Each arm of a toy quadcopter has a small lamp that shines downward, so that the pilot can see the aircraft in a dim room. We need the clear window below it; 400,000 a year, four per aircraft.

The arm's floor has a slot with round ends, 12.2 x 5.2 mm. Its inner rim is the datum; the outer face of the floor lies 1.8 mm below it. A circuit board of 16 x 5.6 x 0.8 mm goes above the window, with its LED facing down. It has two 1.3 mm holes, 13.2 mm apart along its length, and has to be located by your part. A thin blade of the upper shell comes down over the middle of the board and ends 2.0 mm above the datum.

The window may be knocked on landing, and neither it nor the board may fall out. No glue, please.

The lens drops in from inside and can't fall through, because its flange of 16 x 6.6 mm is larger than the slot. The flange is 1.1 mm thick. With the 0.8 mm board on it the stack is 1.9 mm high, so the shell's blade holds both down with 0.1 mm of play and no glue is needed.

Two 1.2 mm pegs pass through the board's holes and keep it over the window. Their tips are tapered for quick loading.

Below the flange a blister of 12 x 5 mm fills the slot and stands about 1 mm out of the arm, so the light is also seen from the side. It is hollow to make room for the LED, with a 1.1 mm floor and rounded lower edges.

Clear polycarbonate takes knocks that would crack acrylic. The part is injection moulded, with its gate on the flange, where the arm hides the mark.

CAD program (CadQuery, mm):

```python
"""Arm lens. A clear blister under the arm; its flange lies on z = 0 and carries the lamp's board."""

import cadquery as cq

LENS = (12, 5)
LENS_WALL = 1.1
LAMP_BOARD = (16, 5.6, 0.8)
LAMP_PEGS = 13.2


def turned(profile, at=(0, 0)):
    """A body of revolution about an upright axis, from (radius, height) corners."""
    part = cq.Workplane("XZ").polyline(profile).close().revolve(360, (0, 0), (0, 1))
    return part.translate((at[0], at[1], 0))


lens = (
    cq.Workplane("XY")
    .box(LAMP_BOARD[0], LAMP_BOARD[1] + 1, LENS_WALL, centered=(True, True, False))
    .edges("|Z")
    .fillet(2.5)
)
lens = lens.union(cq.Workplane("XY").slot2D(*LENS).extrude(-2.9, taper=4))
lens = lens.faces("<Z").edges().fillet(1)
lens = lens.cut(
    cq.Workplane("XY", origin=(0, 0, LENS_WALL))
    .slot2D(LENS[0] - 2 * LENS_WALL, LENS[1] - 2 * LENS_WALL)
    .extrude(-2.9, taper=4)
)
for x in (-LAMP_PEGS / 2, LAMP_PEGS / 2):
    lens = lens.union(
        turned(
            [(0, LENS_WALL - 0.2), (0.6, LENS_WALL - 0.2), (0.55, LENS_WALL + 2.2), (0.35, LENS_WALL + 2.5), (0, LENS_WALL + 2.5)],
            at=(x, 0),
        )
    )

result = lens
```
